An energy chain, 130 mm wide and 60 mm high, lies down in a tray beside a gantry's bridge and rolls back and forth. Two of these parts, facing each other, form that tray. Measured from its middle, three support arms 100 mm wide stand at -1,210, 0 and 1,210 mm. Each has M6 threads 28 mm either side of its centre and 78 mm from the chain's centre line. The chain's fixed end needs two M6 holes per side, 50 mm apart, centred 410 mm from the middle and 77.5 mm off the centre line. A moving arm passes 124 mm above the supports. Chain and cables weigh about 10 kg, and chips fall on them. Build 20 a year.

A single channel would collect chips under the chain. Two angles with a gap between them let chips drop through, and the chain only needs support under its side plates.

Each angle is 3 mm S235 sheet, laser-cut with its holes and folded once. The foot is 65 mm wide. With the outer faces 185 mm apart, 55 mm stays open in the middle, while the chain's edges still rest on steel. The upright leg is 100 mm high: it guides the 60 mm chain, stiffens the 1,210 mm spans and passes 24 mm below the moving arm.

The length is 2,520 mm, which covers the outer arms. The fixed-end holes are cut at both +410 and -410 mm, so one part serves either side when turned round. All holes are 6.6 mm, for M6.

CAD program (build123d, mm):

```python
"""Tray angle. y = 0 is the middle of the foot, 60 mm out from the chain's centre line; z = 0 is the foot's underside."""

from build123d import *

CLEAR = {3: 3.4, 4: 4.5, 5: 5.5, 6: 6.6, 8: 9, 10: 11, 12: 13.5, 16: 17.5, 20: 22}


def grid(xs, ys):
    return [(x, y) for x in xs for y in ys]


def pair(half, middle=0):
    return (middle - half, middle + half)


def around(centres, pattern):
    return [(x + u, y + v) for x, y in centres for u, v in pattern]


TROLLEY_X = 30
SHEET_T, SHEET_R = 3, 3
LINK = 75
CHAIN_W = 130
WIDE_BEND, TIGHT_BEND = 6, 5  # links in the half turn
CHAINS = {"Runway": (17, WIDE_BEND, 29), "Bridge": (12, TIGHT_BEND, 13), "Mast": (1, WIDE_BEND, 21)}  # links before, in and after the bend
CHAIN_PLAY = 0.5  # between the chain's side and the bracket that fixes its end
BRACKET_SCREWS = grid(pair(25), (12,))
BRACKET_Y = CHAIN_W / 2 + CHAIN_PLAY
FIXED_END_SCREWS = [(u, side * (BRACKET_Y + v)) for side in (-1, 1) for u, v in BRACKET_SCREWS]
FIXED_END = {name: LINK * (second - first) for name, (first, _, second) in CHAINS.items()}
TRAY_L = 2520
TRAY_H = 100
TRAY_FOOT = 65
TRAY_W = 185
TRAY_ARM_X = (-1210, 0, 1210)
TRAY_SCREWS = grid(pair(28), pair(78))
CHAIN_ARM_X = 305


def holes(points, diameter, top=0, depth=None):
    """Holes along z in the part being built: right through, or down from the face at top."""
    if depth is None:
        with Locations(*[(x, y, top) for x, y in points]):
            Hole(diameter / 2)
    else:
        with Locations(*[(x, y, top - depth / 2) for x, y in points]):
            Cylinder(diameter / 2, depth, mode=Mode.SUBTRACT)


def folded_section(web, leg, thickness, radius, sides=(-1, 1)):
    """A bent channel or angle across x: the web lies on z = 0, and a leg stands up on each of the sides."""
    low, high = (side * web / 2 if side in sides else side * web for side in (-1, 1))
    with BuildSketch(Plane.YZ, mode=Mode.PRIVATE) as sketch:
        with Locations(((low + high) / 2, leg)):
            RectangleRounded(high - low, 2 * leg, radius + thickness)
            RectangleRounded(high - low - 2 * thickness, 2 * (leg - thickness), radius, mode=Mode.SUBTRACT)
        Rectangle(web, 2 * leg, mode=Mode.INTERSECT)
    return sketch.sketch


with BuildPart() as angle:
    extrude(folded_section(TRAY_FOOT, TRAY_H, SHEET_T, SHEET_R, sides=(1,)), TRAY_L / 2, both=True)
    screws = around(grid(TRAY_ARM_X, (0,)), TRAY_SCREWS) + around(grid(pair(TROLLEY_X + CHAIN_ARM_X + FIXED_END["Bridge"]), (0,)), FIXED_END_SCREWS)
    holes([(x, y - (TRAY_W - TRAY_FOOT) / 2) for x, y in screws if y > 0], CLEAR[6])

result = angle.part
```
